This is the fixed base of a 20 kg robot arm, between its stand and its first turning joint. Heights count from the mounting face.

- Stand: six M10 cap screws on a 210 mm circle, at 30° and every 60° on, driven from above; two 8 mm dowels at 0° and 180°, 10 mm proud. The joint is sealed by a 3 mm O-ring, 188 mm bore.
- First joint: 24-pitch face teeth with 30° flanks, Ø142 to Ø164, at height 123. The mating flange has one wide tooth, at 0°.
- A wedge clamp grips a Ø164 rim, 4.5 mm high, with a 30° flank to a Ø152 neck. It needs 11.5 mm below the tooth plane.
- A light ring, Ø196 outside, 3.5 thick and 5 high, sits just below the clamp. Its lead goes inward.
- Cable socket: at 0°, height 42, flange seat 104 mm from the axis; Ø18.6 body, four M3 on a 32 mm circle.
- Load: 740 N m in bending or twist; up to 1010 N m in bending when a power failure closes the shoulder's brake at speed. IP65. 1,000 a year.

A flared hollow body suits gravity die casting in A356, heat treated to T6. It carries the moment from a Ø164 toothed rim out to a Ø245 base without ribs. The inside tapers by 1.1°, so a metal core draws out downward. The outside is turned.

The flange is 14 mm thick under the M10 heads. Six pockets, 20 mm wide, run up the cone so that screws and key enter from above. They stop 95 mm from the axis and leave a wall of about 4 mm at the thinnest place.

Behind the teeth the bore narrows to Ø132, which backs the clamped rim with a thick ring. The teeth have a gap for the mating wide tooth, so the arm fits one way only.

A Ø40 spot face gives the cable socket's seal a flat seat on the curved wall. Its M3 threads are blind, and so are the dowel holes. A Ø3 hole takes the light ring's lead inward.

The part in build123d (millimetres):

```python
"""Foot."""

from functools import cache
from math import acos, cos, hypot, radians, sin, tan
from types import SimpleNamespace as Sizes
from build123d import *

SHOULDER_HEIGHT = 236.3
PITCH = {2: 0.4, 3: 0.5, 4: 0.7, 5: 0.8, 6: 1, 8: 1.25, 10: 1.5, 12: 1.75}
CLEAR = {2: 2.4, 3: 3.4, 4: 4.5, 5: 5.5, 6: 6.6, 8: 9, 10: 11, 12: 13.5}
LEAD_IN, BREAK = 0.5, 0.3
SLIDE_RING_T = 1.5
FOOT_RING = Sizes(bore=188, cord=3, groove=4, depth=2.3)
TEETH = 24
FLANK = 30
NECK_RADIUS = 1.5
LARGE = Sizes(name="Large", r=98, rim=82, neck=76, bore=71, throat=66, web=7, tip=1.8, lip=4.5, half=11.5, screw=6, grip=22, length=35, floor=1)
MEDIUM = Sizes(name="Medium", r=78, rim=65, neck=60, bore=55, throat=48, web=9, tip=1.4, lip=4, half=9.5, screw=5, grip=16, length=30, floor=0.5)
SMALL = Sizes(name="Small", r=60, rim=50, neck=46.5, bore=43, throat=42, web=4.5, tip=1, lip=3, half=7.5, screw=4, grip=6, length=16, floor=0.5)
MAIN = Sizes(name="Main", shaft=22.5, hollow=18.5, liner=16, liner_wall=2.5, journal=15, bearing="6809", bearing_r=29, seal=27.5, stator=50, rotor=32, winding=8,
             sleeve=58, post_r=54, post=4, post_h=25, post_tap=9, board_screw=10, flat=1, brake_h=21, board=62, brake_amps=0.4, bus_pins=3, bundle=6)
BEARING_W = 7
SPRING_H = 1
OUTPUT_SEAL_W = 5
SPIGOT_H = 2
SKIRT_T = 2
BRAKE_PLATE = 3
RIDE_HEIGHT = 0.3


def joint(**given):
    """A joint's sizes, with the levels at which its parts stack up."""
    s = Sizes(**given)
    s.r = s.out.r
    s.race_z = s.flange_h + s.spline_h
    s.rim_z = s.race_z + s.race_h + 1
    s.gear_z = s.rim_z + s.rim_t
    s.ledge_z = s.gear_z + s.plate_t
    s.seat_z = s.ledge_z + s.ledge_t
    s.front_z = s.flange_h + SPIGOT_H - BEARING_W - LEAD_IN
    s.rear_z = s.gear_z - SPIGOT_H - SPRING_H - BEARING_W
    s.seal_z = s.flange_h - OUTPUT_SEAL_W - 1
    s.reader_z = s.race_z - 1 - RIDE_HEIGHT
    s.stack_z = s.ledge_z + 2 + s.kit.winding
    s.brake_z = s.stack_z + s.stack + s.kit.winding + 3
    s.board_z = s.brake_z + BRAKE_PLATE + s.kit.post_h
    s.end_z = s.out.half + SLIDE_RING_T
    s.lug_r = s.r - 2 * s.kit.post
    s.liner_z = s.out.lip + 1.5
    s.liner_l = s.board_z + 4 - s.liner_z
    s.top_z = s.height + s.crown
    s.pitch_r = s.flex_r + s.flex_t
    s.pilot_r = s.flex_r + 2.5
    s.rim_r = s.bolt_r - s.bolt - 1
    s.ledge_r = s.bolt_r - s.bolt - 1
    s.reader_r = s.gear_r - SKIRT_T - 3
    return s


SHOULDER = joint(name="Shoulder", out=LARGE, kit=MAIN, height=113.3, reach=116, crown=122, slant=14, edge=22, dome=5, wall=5.5,
                 gear=40, gear_r=85, bolt_r=79, bolt=6, bolts=12, bolt_l=35, spline_r=67.5, out_r=61, out_screw=6, out_l=45, flex_r=51, flex_t=0.6, roller=5,
                 flange_h=20, spline_h=17, race_h=29, rim_t=4, plate_t=8, ledge_t=10, stack=56, rated=484, peak=738, speed=120, amps=24)
FOOT_R, FOOT_H, FOOT_FLANGE, FOOT_ROOM = 122.5, SHOULDER_HEIGHT - SHOULDER.height, 14, 89.5
FOOT_BOLT_R, FOOT_BOLT, FOOT_POCKET, FOOT_PIN = 105, 10, 20, 8  # six M10 on 210 and two 8 pins
FOOT_PIN_ANGLES = (0, 180)
PIN_HOLE = 10.5
SOCKET_Z = 42
SOCKET_SEAT = 104
SOCKET_HOLE = 19
SOCKET_SPOT = 40
SOCKET_BOLT_R = 16
SOCKET_TAP = 8
RING_H, RING_T, RING_LEAD_D = 5, 3.5, 3


def polar(r, angle):
    return r * cos(radians(angle)), r * sin(radians(angle))


def circle_of(r, count, start=None):
    """Evenly spaced points, which straddle +x unless start is given."""
    return [polar(r, (180 / count if start is None else start) + 360 * k / count) for k in range(count)]


def traced(outline):
    """A closed outline of (x, y) or (x, y, corner) as (x, y, radius of the arc that ends there, + if it turns left). A corner over 0 is a chamfer, under 0 a radius."""
    nodes = []
    for before, here, after in zip(outline[-1:] + outline[:-1], outline, outline[1:] + outline[:1]):
        p = Vector(*here[:2])
        if len(here) == 2:
            nodes.append((p.X, p.Y, 0))
            continue
        back, on = (Vector(*before[:2]) - p).normalized(), (Vector(*after[:2]) - p).normalized()
        radius = max(-here[2], 0)
        leg = radius / tan(acos(back.dot(on)) / 2) if radius else here[2]
        a, b = p + back * leg, p + on * leg
        nodes += [(a.X, a.Y, 0), (b.X, b.Y, radius if on.cross(back).Z > 0 else -radius)]
    return nodes


def drawn(outline, plane=Plane.XZ):
    """The sketch of an outline; on XZ it is the half section of a round piece."""
    nodes = traced(outline)
    with BuildSketch(plane) as sketch:
        with BuildLine():
            for a, b in zip(nodes[-1:] + nodes[:-1], nodes):
                if b[2]:
                    RadiusArc(a[:2], b[:2], -b[2])
                elif hypot(a[0] - b[0], a[1] - b[1]) > 1e-6:
                    Line(a[:2], b[:2])
        make_face()
    return sketch.sketch


def ring(inner, outer, low, high):
    return drawn([(inner, low), (outer, low), (outer, high), (inner, high)])


def ring_groove(o):
    """For an O-ring, in the face at z = 0."""
    r = (o.bore + o.cord) / 2
    return ring(r - o.groove / 2, r + o.groove / 2, 0, o.depth)


def discs(points, d, z=0, plane=Plane.XY):
    with BuildSketch(plane.offset(z)) as sketch:
        with Locations(*points):
            Circle(d / 2)
    return sketch.sketch


CUT, CENTRE, FLIP = Mode.SUBTRACT, [(0, 0)], Rot(180, 0, 0)


def flank_z(c, r):
    return c.lip + (c.rim - r) * tan(radians(FLANK))


def lip_outline(c, at=0, way=1):
    """From the tooth tips over the rim and down the clamp flank to the end of the neck."""
    lip = ((c.bore, -c.tip), (c.rim, -c.tip), (c.rim, c.lip), (c.neck, flank_z(c, c.neck), -NECK_RADIUS), (c.neck, c.half, -NECK_RADIUS))
    return [(r, at + way * z, *corner) for r, z, *corner in lip][::way]


def root_depth(r):
    return r * sin(radians(90 / TEETH)) * tan(radians(FLANK))


def gap_angles(pocketed):
    """The toothed flange lacks the gap at 0, which leaves its one wide tooth."""
    return [(k + 0.5 * pocketed) * 360 / TEETH for k in range(0 if pocketed else 1, TEETH)]


def key_width(c):
    return 2 * c.rim * sin(radians(180 / TEETH))


@cache
def tooth_gaps(c_name, pocketed):
    """What is cut from a flange's face. The pocketed flange loses the tooth that would meet the wide one."""
    c = {size.name: size for size in (LARGE, MEDIUM, SMALL)}[c_name]
    quarter, over = radians(90 / TEETH), c.tip + BREAK
    with BuildPart() as gap:
        for r in (c.bore - 2, c.rim + 1):
            wide = r * tan(quarter) + over / tan(radians(FLANK)) / cos(quarter)
            with BuildSketch(Plane.YZ.offset(r)):
                Polygon((-wide, -over), (wide, -over), (0, root_depth(r)), align=None)
        loft(ruled=True)
    with BuildPart() as gaps:
        add([gap.part.rotate(Axis.Z, angle) for angle in gap_angles(pocketed)])
        if pocketed:
            with Locations(((c.bore + c.rim) / 2, 0)):
                Box(c.rim - c.bore + 1.6, key_width(c), 2 * over - 0.2)
    return gaps.part


def foot_outline():
    c, top = LARGE, FOOT_H - LARGE.half
    return [(FOOT_ROOM + 2, 0, 1), (FOOT_R, 0, 1), (FOOT_R, FOOT_FLANGE, -6), (c.r + 6, top / 2 + 6, -150), (c.r, top - RING_H), (c.r - RING_T, top - RING_H), (c.r - RING_T, top, LEAD_IN),
            *lip_outline(c, FOOT_H, -1), (c.bore, FOOT_H - c.lip), (c.throat, FOOT_H - c.lip), (c.throat, top - 11), (FOOT_ROOM, top - 11, -5)]


def foot_pins():
    return [polar(FOOT_BOLT_R, angle) for angle in FOOT_PIN_ANGLES]


def socket_screws(z=0):
    return [(x, y + z) for x, y in circle_of(SOCKET_BOLT_R, 4)]


RING_LEAD = Plane(origin=(LARGE.r - RING_T, 0, FOOT_H - LARGE.half - RING_H + 2), x_dir=(0, 1, 0), z_dir=(-1, 0, 0))

with BuildPart() as foot:
    revolve(drawn(foot_outline()), Axis.Z)
    add(Pos(0, 0, FOOT_H) * FLIP * tooth_gaps(LARGE.name, True), mode=CUT)
    extrude(discs(circle_of(FOOT_BOLT_R, 6), CLEAR[FOOT_BOLT]), FOOT_FLANGE, mode=CUT)
    with BuildSketch(Plane.XY.offset(FOOT_FLANGE)), PolarLocations(FOOT_R, 6, 30):
        SlotCenterToCenter(2 * (FOOT_R - FOOT_BOLT_R), FOOT_POCKET)
    extrude(amount=FOOT_H, mode=CUT)
    extrude(discs(foot_pins(), FOOT_PIN + 0.1), PIN_HOLE, mode=CUT)
    revolve(ring_groove(FOOT_RING), Axis.Z, mode=CUT)
    extrude(discs([(0, SOCKET_Z)], SOCKET_HOLE, 0, Plane.YZ), FOOT_R, mode=CUT)
    extrude(discs(socket_screws(SOCKET_Z), 3, SOCKET_SEAT, Plane.YZ), -SOCKET_TAP, mode=CUT)
    extrude(discs(socket_screws(SOCKET_Z), 3 - PITCH[3], SOCKET_SEAT, Plane.YZ), -SOCKET_TAP - 2, mode=CUT)
    extrude(discs([(0, SOCKET_Z)], SOCKET_SPOT, SOCKET_SEAT, Plane.YZ), FOOT_R, mode=CUT)
    extrude(discs(CENTRE, RING_LEAD_D, -1, RING_LEAD), 35, mode=CUT)

result = foot.part
```
